When a robot vacuum's sprung wheel is pushed fully up, its plastic fender meets a flat stop in the chassis. We need the piece that cushions that contact.

It lives in a shallow bed on top of the fender. The bed is 14.4 mm long in the direction of travel and 16.5 mm across. It is 0.5 mm deep, with a rim on three sides and the fourth side open. The rim must never touch the stop.

The worst load is 50 N, when someone leans on the vacuum; light knocks come at every threshold. Expect house dust and ordinary room temperatures. Nothing may drop off into the wheel below. The line fits 200,000 a year by hand, near the end of assembly.

A plain rubber block is enough: 50 N over 12.5 × 15 mm is only 0.27 MPa. I cut it from adhesive-backed EPDM strip with a steel-rule die, which needs no mould and leaves the glue already in place for the operator.

The strip is 2.5 mm thick. With 0.5 mm sunk in the bed, 2 mm stands above the rim, so the rubber meets the stop well before the plastic does. The rim shields the pad's lower edge, where peeling would start, on three sides. On the open side that edge is bare, so the operator must press it down firmly.

At 12.5 mm long the pad leaves about 1 mm to the rim at each end. That gives the rubber room to bulge and the operator room to place it. The corners have a 0.6 mm radius, since a sharp corner is where a stuck pad starts to lift.

The part in CadQuery (millimetres):

```python
"""Bump pad."""

import cadquery as cq

PAD_LENGTH = 12.5
PAD_WIDTH = 15
PAD_T = 2.5
PAD_CORNER = 0.6

result = (
    cq.Workplane("XY")
    .rect(PAD_LENGTH, PAD_WIDTH)
    .extrude(PAD_T)
    .edges("|Z")
    .fillet(PAD_CORNER)
)
```
